A small two-wheeled robot for dry classrooms balances on its axle and needs a piece that holds a loose 10 mm steel ball before and behind it, at y = ±22 mm from the axle. The piece lies across the robot's frame on a flat face 12 mm above the floor, between upstands 14 mm apart in x; the frame there is 14.8 mm wide in y, with 2.9 mm holes at x = 0, y = ±4, its board posts start at x = ±19.9, and the whole robot may be 65 mm long. On a level floor the balls touch as the tyres do, but the tyres must keep the weight when one ball stands 2 mm higher, a 2 mm mat edge must pass underneath when the robot is level, and a careless push on top can put 14 N on one ball; we need 400 pieces a year.

The tyres keep the weight only if the balls can give way. Each ball rises 1.5 mm to its seat, so with the body rocking, one can stand 3 mm high.

I print the piece in PETG on its flat top, cups up, so the seats need no support. The ball rolls against a hollow cone. Four slits, 2.4 mm wide, divide each cup into fingers, whose barbs narrow the mouth to 9.6 mm and snap past the ball. The slits are 8 mm long and arched at the root, because the fingers bend across their layers. The rim is 2.3 mm above the floor, over the mat's edge, and a seated ball still stands 0.8 mm out of it.

The waist is 13.4 mm wide and the shoulders sit beside the frame, both with 0.3 mm play. At the bolt hole, 14 N x 18 mm on a section 10.5 x 2.2 mm gives about 30 MPa: bearable for a moment, not for good.

CAD program (CadQuery, mm):

```python
"""Caster plate. Printed on its flat top, which is z = CASTER_T."""

from math import cos, radians, sin, sqrt, tan
import cadquery as cq

TYRE_D = 34
AXLE_Z = TYRE_D / 2
MOTOR_H = 10
CRADLE_W = 14.8
FLOOR_T = 1.4
BOLT_Y, BOLT_HOLE_D = 4, 2.9
CRADLE_Z = AXLE_Z - MOTOR_H / 2 - FLOOR_T
CASTER_T, WAIST_W, PLATE_PLAY, BED_CHAMFER = 2.2, 13.4, 0.3, 0.3
TONGUE_W, TONGUE_TIP = 25.4, 28.5
BALL_D, BALL_Y, BALL_PLAY = 10, 22, 0.2
SEAT_SLOPE, SEAT_D, SEAT_RIM = 25, 5.6, 0.8
BALL_LIFT = 1.5  # from the floor up to its seat, so that the tyres keep the weight at a mat's edge or the foot of a ramp
CUP_D, CUP_EDGE = 12.8, 0.4
CUP_Z = 2.3
CUP_SLIT_W, CUP_SLIT_ARCH = 2.4, 2.5
CUP_SLIT_H = 8
FINGER_EDGE = 0.6  # the fingers are nearly flat inside, and thin to this at the slits
BARB, BARB_W, BARB_LAND = 0.2, 3, 0.4
CASTER_Z = CRADLE_Z + FLOOR_T


def polar(radius, angle):
    return radius * cos(radians(angle)), radius * sin(radians(angle))


shoulder = CRADLE_W / 2 + PLATE_PLAY
mouth, slope = CUP_Z - CASTER_Z, tan(radians(SEAT_SLOPE))
room_r, throat_r = BALL_D / 2 + BALL_PLAY, BALL_D / 2 - BARB
apex = BALL_LIFT + BALL_D / 2 * (1 + sqrt(1 + slope**2)) - CASTER_Z
seat_rim = apex - slope * SEAT_D / 2
catch = BALL_D / 2 - sqrt((BALL_D / 2) ** 2 - throat_r**2) - CUP_Z  # above the rim: the ball hangs level with the tyres
edge = (sqrt(CUP_D**2 - CUP_SLIT_W**2) / 2 - FINGER_EDGE, CUP_SLIT_W / 2)

plate = (
    cq.Workplane("XY")
    .moveTo(TONGUE_W / 2, shoulder)
    .ellipseArc(TONGUE_W / 2, TONGUE_TIP - shoulder, 0, 90)
    .ellipseArc(TONGUE_W / 2, TONGUE_TIP - shoulder, 90, 180)
    .lineTo(-WAIST_W / 2, shoulder)
    .lineTo(-WAIST_W / 2, 0)
    .lineTo(WAIST_W / 2, 0)
    .lineTo(WAIST_W / 2, shoulder)
    .close()
    .extrude(CASTER_T)
)
cup = cq.Workplane("XY", origin=(0, BALL_Y, mouth)).cylinder(-mouth, CUP_D / 2, centered=(True, True, False))
plate = plate.union(cup).faces("<Z").edges().chamfer(2 * CUP_EDGE, CUP_EDGE)

# the ball's room
x, y = edge
room = (
    cq.Workplane("XY", origin=(0, BALL_Y, 0))
    .moveTo(x, y)
    .threePointArc(polar(room_r, 45), (y, x))
    .lineTo(-y, x)
    .threePointArc(polar(room_r, 135), (-x, y))
    .lineTo(-x, -y)
    .threePointArc(polar(room_r, 225), (-y, -x))
    .lineTo(y, -x)
    .threePointArc(polar(room_r, 315), (x, -y))
    .close()
    .extrude(mouth)
)
plate = plate.cut(room)

# a hollow cone for the ball to roll against
seat = (
    cq.Workplane("XZ", origin=(0, BALL_Y, 0))
    .polyline([
        (0, apex),
        (SEAT_D / 2, seat_rim),
        (SEAT_D / 2 + SEAT_RIM, seat_rim),
        (SEAT_D / 2 + SEAT_RIM, CASTER_T / 2),
        (0, CASTER_T / 2),
    ])
    .close()
    .revolve(360, (0, 0), (0, 1))
)
plate = plate.union(seat)

for finger in range(4):  # barbs, with their lead-in
    radial = cq.Plane(
        origin=(0, BALL_Y, mouth),
        xDir=(*polar(1, 45 + 90 * finger), 0),
        normal=(*polar(1, 90 * finger - 45), 0),
    )
    barb = (
        cq.Workplane(radial)
        .polyline([
            (room_r + BARB, 0),
            (room_r + BARB, catch + 2 * (room_r + BARB - throat_r)),
            (throat_r, catch),
            (throat_r, catch - BARB_LAND),
            (BALL_D / 2, 0),
        ])
        .close()
        .extrude(BARB_W / 2, both=True)
    )
    plate = plate.union(barb)

spring = mouth + CUP_SLIT_H - CUP_SLIT_ARCH
for across in ("XZ", "YZ"):  # slits, arched to spare the fingers' roots
    slit = (
        cq.Workplane(across, origin=(0, BALL_Y, 0))
        .moveTo(CUP_SLIT_W / 2, spring)
        .ellipseArc(CUP_SLIT_W / 2, CUP_SLIT_ARCH, 0, 90)
        .ellipseArc(CUP_SLIT_W / 2, CUP_SLIT_ARCH, 90, 180)
        .lineTo(-CUP_SLIT_W / 2, spring - CUP_SLIT_H)
        .lineTo(CUP_SLIT_W / 2, spring - CUP_SLIT_H)
        .close()
        .extrude(CUP_D, both=True)
    )
    plate = plate.cut(slit)

plate = plate.faces(">Z").workplane(origin=(0, BOLT_Y, CASTER_T)).hole(BOLT_HOLE_D)
plate = plate.mirror("XZ", union=True)
plate = plate.faces(">Z").edges().chamfer(BED_CHAMFER)

result = plate
```
